Behind this panel runs the lift of a benchtop pipetting workstation. The panel closes the front of the column, keeping fingers and splashes off the screw and rails, while two arms reach out through it to the carriage.

Take heights from the base's top and x from the column's centre. The arms are 7.94 mm thick, at x ±59.5, and sweep from 198 to 420 mm up. They are already mounted when the panel goes on from the front. A motor cable about 5 mm thick is laid later along the top edge of the arm at x -59.5, and runs back through the panel with it, up to 425 mm.

The panel lies on the front edges of two frame plates, each 12.7 mm thick, 187 mm over their outsides; above 450 mm a hood covers them. These have M3 threads at x ±87.15, at 66, 191, 316 and 441 mm. Side covers stand 187 mm apart. The carriage passes 4.0 mm in front of the frame plates' edges, and everything on the panel must stay behind it. It carries no load and is wiped with 70 % ethanol. We build 300 a year.

A flat sheet is enough, since nothing loads the panel. Aluminium 5052-H32, 1.52 mm thick, is laser cut without tooling, its edges are broken, and it is anodised all over.

Two slots, 10 mm wide, leave the arms 1 mm a side. They run from 189 to 429 mm up, so their straight sides reach past the arms' highest point at 420 mm, and the round end above leaves the cable nearly 4 mm. Both ends are closed. At the bottom the slots leave 9 mm below the arms' lowest point at 198 mm. Started at 84 mm, they would run on 114 mm below it, and let splashes in there for nothing. The 109 mm wide strip between the slots has no screws of its own and is held only by the sheet above and below it; the strip above is 25 mm high.

The 4 mm in front of the frame decides the screws. Sheet and M3 button heads together take 1.52 + 1.65 = 3.2 mm, which leaves 0.8 mm to the carriage. Cap heads, 3 mm high, would be hit.

The panel is 186.4 mm wide, 0.3 mm short of each side cover, and 454 mm high.

CAD program (FreeCAD, mm):

```python
"""Front panel, drawn lying flat: y is the height above the base's top, and z = 0 is the face that lies on the frame plates."""

import FreeCAD as App
import Part
from FreeCAD import Vector

SHEET, PLATE = 1.52, 12.7
CLEARANCE = {3: 3.4, 4: 4.5, 5: 5.5, 6: 6.6}
SIDES = (-1, 1)
FOOT_H = 10
BASE_H = 51
BASE_TOP = FOOT_H + BASE_H
INSIDE = 187
SLOT_X, SLOT_W, SLOT_Z, SLOT_TOP, PANEL_TOP = 59.5, 10, 250, 490, 515
CHEEK_X = (INSIDE - PLATE) / 2
SCREWS = [(s * CHEEK_X, 127 + 125 * k - BASE_TOP) for s in SIDES for k in range(4)]


def slot(x, y0, y1, width):
    """Cutter for an upright slot with round ends, from y0 to y1 overall."""
    r = width / 2
    a, b = Vector(x - r, y0 + r, -1), Vector(x + r, y0 + r, -1)
    c, d = Vector(x + r, y1 - r, -1), Vector(x - r, y1 - r, -1)
    outline = Part.Wire([
        Part.Arc(a, Vector(x, y0, -1), b).toShape(),
        Part.LineSegment(b, c).toShape(),
        Part.Arc(c, Vector(x, y1, -1), d).toShape(),
        Part.LineSegment(d, a).toShape(),
    ])
    return Part.Face(outline).extrude(Vector(0, 0, SHEET + 2))


width = INSIDE - 0.6
panel = Part.makeBox(width, PANEL_TOP - BASE_TOP, SHEET, Vector(-width / 2, 0, 0))
slots = [slot(s * SLOT_X, SLOT_Z - BASE_TOP, SLOT_TOP - BASE_TOP, SLOT_W) for s in SIDES]
holes = [Part.makeCylinder(CLEARANCE[3] / 2, SHEET + 2, Vector(x, y, -1)) for x, y in SCREWS]

result = panel.cut(slots + holes)
Part.show(result)
```
